The footwell of a ride-on scrubber is a hollow plastic moulding with thin walls, standing on a steel chassis plate. Something has to carry loads straight through it.
- Lower seat: the chassis plate's top. Upper seat: a steel base or an aluminium tread plate, parallel to it and 132 mm higher, level with the moulding's top.
- At four of the eleven places an M8 bolt runs through and clamps base to plate, with up to 16 kN.
- At the other seven there is no bolt, and the driver may put his full 1,000 N on one.
- The moulding can be drilled to suit, up to 20 mm.
- Water and detergent get in.
- 3,300 a year.

One part can serve both duties if it is a tube: the bolt passes inside, and the moulding is never squeezed. I use 16 × 3 mm steel tube. Its 10 mm bore clears an M8 bolt, and 16 mm keeps the hole in the plastic below the 20 allowed.

The ring has 122 mm² of section. A fully tightened bolt puts 16,000 / 122 = 131 MPa on it, against 235 for S235. A driver standing on one post adds only 8 MPa, so the bolt decides the wall.

The length is exactly the 132 mm between the seats. The tube is sawn square, then tumbled to take off the burrs, which would otherwise stop it seating flat. Zinc plating protects the outside, but it reaches only 10 to 20 mm into a 10 mm bore and leaves the middle practically bare. So the bore gets cavity wax after plating, and the end faces are wiped clean. At 3,300 a year it pays to keep all eleven alike.

CAD program (CadQuery, mm):

```python
"""Stand sleeve."""

import cadquery as cq


def sawn(d, wall, length):
    """A length of round tube, or of bar if the wall is 0, standing on z = 0."""
    tube = cq.Workplane("XY").circle(d / 2)
    if wall:
        tube = tube.circle(d / 2 - wall)
    return tube.extrude(length)


FLOOR_Z = 430
SKIRT_Z = 298
SLEEVE = (16, 3)

result = sawn(*SLEEVE, FLOOR_Z - SKIRT_Z)
```
